A welding robot's lower arm swings about its shoulder. If the control fails, a fixed stop on the turret must end the swing.

- The stop stands in a grey iron boss, 130 mm from the shoulder axis and parallel to it. The boss is solid to 42 mm deep and will be reamed to suit.
- An ear on the arm strikes it. The ear lies between 21 and 53 mm out from the boss's face.
- A polyurethane buffer, 50 mm in diameter and 44 mm long, goes between the two. Its bore will be made to suit.
- The drive can push with 1500 N m, and the stop must take that without lasting bend.
- In a runaway at full speed the stop should give way by bending, never by snapping, and spare the castings. It is then replaced.
- Workshop air with spatter and dust.
- 300 a year.

The drive's 1500 N m at 130 mm makes 11.5 kN. The pin stands 47 mm out, so a 44 mm buffer ends flush with its tip and starts 3 mm clear of the boss. The ear then bears from 21 to 47 mm, with its centre 34 mm out, and the bending moment is 392 N m.

Unhardened C45 yields at about 305 MPa and bends a long way before it breaks, which is what a runaway asks for. At 25 mm diameter the stress is 257 MPa. A 22 mm pin would see 375 MPa and bend under the drive alone.

It sits 36 mm deep. The pressure at the mouth of the hole peaks near 124 MPa, which iron bears easily in compression.

The shape is a plain bar, 83 mm long, turned 0.03 mm under the hole's size to leave room for retaining compound. Both ends have 0.5 mm chamfers to help it into hole and buffer. It is blackened against rust.

The part in OpenSCAD (millimetres):

```openscad
// Shoulder stop pin.

$fn = 96;

LEAD_IN = 0.5;
SLIP = -0.03;

// SHOULDER_PIN
d = 25;
seated = 36;
free = 47;

// The outside of a turned piece, with a chamfer on every edge that stands out.
module turned(d, start, end, edge = LEAD_IN) {
    rotate_extrude()
        polygon([
            [0, start],
            [d / 2 - edge, start],
            [d / 2, start + edge],
            [d / 2, end - edge],
            [d / 2 - edge, end],
            [0, end]
        ]);
}

turned(d + SLIP, -seated, free);
```
